Driven rotor of an oil-injected screw compressor; it turns the female rotor by lobe contact.

Positions in mm along its axis, from the casing's discharge face; the drive end is negative.

- Delivery: at least 1,700 l/min at 4,700 rpm, with 88% filling
- Casing bore: 89.14 mm, from 0 to −122.2; end gap at 0: 0.05 mm
- Female rotor: 63 mm away, six grooves, diameter 72 mm, right-handed, twisted 250°
- Roller bearings, 25 × 52 × 15: from −166 and from 10.5
- Circlip DIN 471, 25 × 1.2, for the inlet bearing: from −167.2 to −166
- Shim between the inner rings at the discharge end: from 25.5 to 26
- Thrust bearing, 25 × 62 × 17: from 26; lock nut M25 × 1.5 from 43 to 55
- Discharge-side neck bore: 31 mm
- Rubber shaft seal for 25 mm: −179 to −172
- Coupling hub: −222 to −187, bore 24 mm, key 8 × 7 × 28
- Torque 30.5 Nm; gas loads about 2 kN radial and 2.2 kN axial (estimates)
- 1,500 a year

Delivery fixes the lobes, and the bought bearings fix the shaft. I turn the rotor from C45, mill the flanks with a ball cutter and grind the journals. Milling avoids profile grinding, at the price of some leakage.

- **Lobes.** Five left-handed lobes, 89 mm in diameter and 122 mm long, wrap 300°. The pair displaces 0.457 litres a turn: 0.457 × 4,700 × 0.88 = 1,890 l/min.
- **Necks.** At 30.85 mm they give the bearings a shoulder, and the one at the discharge end runs free in the 31 mm bore.
- **Bearing seats.** They are 25.01 mm for a tight fit. Each ends in a relief 2 mm wide, where the grinding wheel runs out.
- **Seal track.** C45 can be induction hardened here to 55 HRC against the lip's wear. The track is 24.98 mm, so the inlet bearing slides over it to its seat.
- **Drive end.** Under the keyway 20 mm of the 24 mm shaft remains: 16 × 30,500 / (π × 20³) = 19 MPa.

CAD program (CadQuery, mm):

```python
"""Male rotor."""

import math
import cadquery as cq

CIRCLIP = {25: (23.9, 4.4, 3, 4.2), 20: (19, 4, 2.6, 3.4)}  # DIN 471: groove, height of the lugs, width of the back, gap
CIRCLIP_SLOT = 1.3
CENTRES, MALE_LOBES, FEMALE_LOBES = 63, 5, 6
MALE_D, FEMALE_D, ROTOR_LENGTH, WRAP = 89, 72, 122, 300  # 0.457 litres a turn: 1.9 m3/min at top speed, and 30.3 N m at 10 bar with all losses
MALE_PITCH_R = CENTRES * MALE_LOBES / (MALE_LOBES + FEMALE_LOBES)
RACK_FLANK, MALE_TIP, FEMALE_TIP = 18.5, 3, 2.5  # width of the leading flank on the generating rack; radii of the trailing tips
END_GAP = 0.05
MALE_BEARING = (25, 52, 15)
MALE_THRUST = (25, 62, 17)
MALE_NECK = 31
NECK_PLAY = 0.15
SEAT_FIT = 0.01
MALE_NUT = (25, 1.5, 38, 12)
CASING_LENGTH, HOUSING_LENGTH, SHIM = 168, 43, 0.5  # the shims between the inner rings are chosen to set END_GAP
MALE_INLET_SEAT = 2 - CASING_LENGTH
COVER_X = HOUSING_LENGTH
COUPLING_X = -277
COUPLING_HUB = 35
COUPLING_GAP = 20
ROTOR_SHAFT = 24
KEYWAY = {38: (10, 8, 5), 24: (8, 7, 4)}  # DIN 6885: width, height, depth in the shaft
KEY_LENGTH = 28


def polar(r, angle):
    """The complex point at a radius and an angle."""
    return complex(r * math.cos(angle), r * math.sin(angle))


def phase(point):
    return math.atan2(point.imag, point.real)


def turned(profile):
    """Revolves a closed profile of (radius, height) points about z."""
    return cq.Workplane("XZ").polyline(profile).close().revolve(360, (0, 0, 0), (0, 1, 0))


def stepped(start, *steps):
    """The profile of a shaft: each step is a diameter and the height at which it ends."""
    points = [(0, start)]
    for d, end in steps:
        points += [(d / 2, points[-1][1]), (d / 2, end)]
    return points + [(0, points[-1][1])]


def rotor_flanks(steps=12):
    """The four flanks of a male lobe, as complex points.
    On the trailing side each rotor's round tip generates the other's flank; the leading side comes from one rack, a parabola with a round foot."""
    ratio, height, addendum = MALE_LOBES / FEMALE_LOBES, MALE_D / 2 - MALE_PITCH_R, FEMALE_D / 2 + MALE_PITCH_R - CENTRES
    male_arm, female_arm = MALE_D / 2 - MALE_TIP, FEMALE_D / 2 - FEMALE_TIP
    steep = math.atan(2 * height / RACK_FLANK)
    foot = addendum / (1 - math.cos(steep))
    shares = [k / steps for k in range(steps + 1)]

    def tip_centre(axis, arm, normal):
        lean = ((MALE_PITCH_R - axis) / normal).real
        return MALE_PITCH_R + normal * (math.sqrt(lean**2 + arm**2 - (MALE_PITCH_R - axis) ** 2) - lean)

    def on_tip(centre, r, turn):
        normal = (centre - MALE_PITCH_R) / abs(centre - MALE_PITCH_R)
        return centre + r * normal, turn

    def on_rack(rise, run, angle):
        side = rise * math.tan(angle)
        return complex(MALE_PITCH_R + rise, side), (side - run) / MALE_PITCH_R

    # The two tips touch each other when both their centres lie on one line through the pitch point.
    way = min((polar(1, -k / 5000) for k in range(6000)), key=lambda n: abs(tip_centre(CENTRES, female_arm, n) - tip_centre(0, male_arm, n) - n * (MALE_TIP + FEMALE_TIP)))
    male_turn, female_turn = phase(tip_centre(0, male_arm, way)), phase(CENTRES - tip_centre(CENTRES, female_arm, way))
    contacts = [  # point, and how far the male rotor has turned
        [on_tip(CENTRES - polar(female_arm, female_turn * s), -FEMALE_TIP, male_turn + female_turn * (1 - s) / ratio) for s in (math.sinh(5 * s) / math.sinh(5) for s in shares)],
        [on_tip(polar(male_arm, male_turn * s), MALE_TIP, male_turn * s) for s in shares[::-1]],
        [on_rack(height * (1 - s**2), RACK_FLANK * s, math.atan(2 * height * s / RACK_FLANK)) for s in shares],
        [on_rack(foot * (1 - math.cos(steep * s)) - addendum, RACK_FLANK + foot * (math.sin(steep) - math.sin(steep * s)), steep * s) for s in shares[::-1]],
    ]
    contacts[0][-1] = contacts[1][0]
    return [[point * polar(1, -turn) for point, turn in flank] for flank in contacts]


def rotor_lobes(flanks, count, hand):
    """The helical body: the flanks repeated round the axis, joined by arcs about it."""
    section = cq.Workplane("XY", origin=(0, 0, -ROTOR_LENGTH))
    for k in range(count):
        here, following = (polar(1, -hand * 2 * math.pi * i / count) for i in (k, k + 1))
        for flank in flanks:
            section = section.spline([((p * here).real, (p * here).imag) for p in flank])
        a, b = flanks[-1][-1] * here, flanks[0][0] * following
        middle = (a + b) * abs(a) / abs(a + b)
        section = section.threePointArc((middle.real, middle.imag), (b.real, b.imag))
    return section.wire().twistExtrude(ROTOR_LENGTH - END_GAP, hand * WRAP * MALE_LOBES / count)


def thrust_shoulder(roller, thrust):
    return COVER_X - thrust[2] - SHIM - roller[2]


def key_slot(d, middle):
    width, height, depth = KEYWAY[d]
    return cq.Workplane("YZ", origin=(d / 2 - depth, 0, middle)).slot2D(KEY_LENGTH, width, 90).extrude(height)


ROTOR_HUB_X = COUPLING_X + 2 * COUPLING_HUB + COUPLING_GAP
ROTOR_KEY_X = ROTOR_HUB_X - COUPLING_HUB / 2
MALE_END = ROTOR_HUB_X - COUPLING_HUB
GRINDING_RELIEF, SLIP_FIT = (0.6, 2), 0.02  # less on the diameter, and width; where a bearing only passes


def inlet_journal(bearing, seat, neck):
    """Toward the lobes: the seal's track, the circlip's groove, the bearing's seat, its relief and the neck."""
    bore, _, width = bearing
    less, relief = GRINDING_RELIEF
    return (bore - SLIP_FIT, seat - CIRCLIP_SLOT), (CIRCLIP[bore][0], seat), (bore + SEAT_FIT, seat + width - relief), (bore - less, seat + width), (neck - NECK_PLAY, -ROTOR_LENGTH)


def discharge_journal(bearing, thrust, neck, nut):
    """From the lobes: the neck, a relief, the seat of both bearings, and the lock nut's thread behind its relief."""
    bore, pitch, _, width = nut
    shoulder, (less, relief) = thrust_shoulder(bearing, thrust), GRINDING_RELIEF
    return (neck - NECK_PLAY, shoulder), (bore - less, shoulder + relief), (bore + SEAT_FIT, COVER_X - 3), (bore - 1.6 * pitch, COVER_X), (bore, COVER_X + width + 2 * pitch)


def male_journals():
    inlet = turned(stepped(MALE_END, (ROTOR_SHAFT, ROTOR_HUB_X), *inlet_journal(MALE_BEARING, MALE_INLET_SEAT, MALE_NECK)))
    inlet = inlet.edges("<Z").chamfer(1)
    rim = (MALE_BEARING[0] - SLIP_FIT) / 2
    inlet = (
        inlet.edges("%CIRCLE")
        .filter(lambda e: abs(e.radius() - rim) < 1e-3 and abs(e.Center().z - ROTOR_HUB_X) < 1e-3)
        .chamfer(0.3)
    )
    discharge = turned(stepped(-END_GAP, *discharge_journal(MALE_BEARING, MALE_THRUST, MALE_NECK, MALE_NUT)))
    discharge = discharge.edges(">Z").chamfer(1)
    return inlet, discharge


inlet, discharge = male_journals()
result = (
    rotor_lobes(rotor_flanks(), MALE_LOBES, -1)
    .union(inlet)
    .union(discharge)
    .cut(key_slot(ROTOR_SHAFT, ROTOR_KEY_X))
)
```
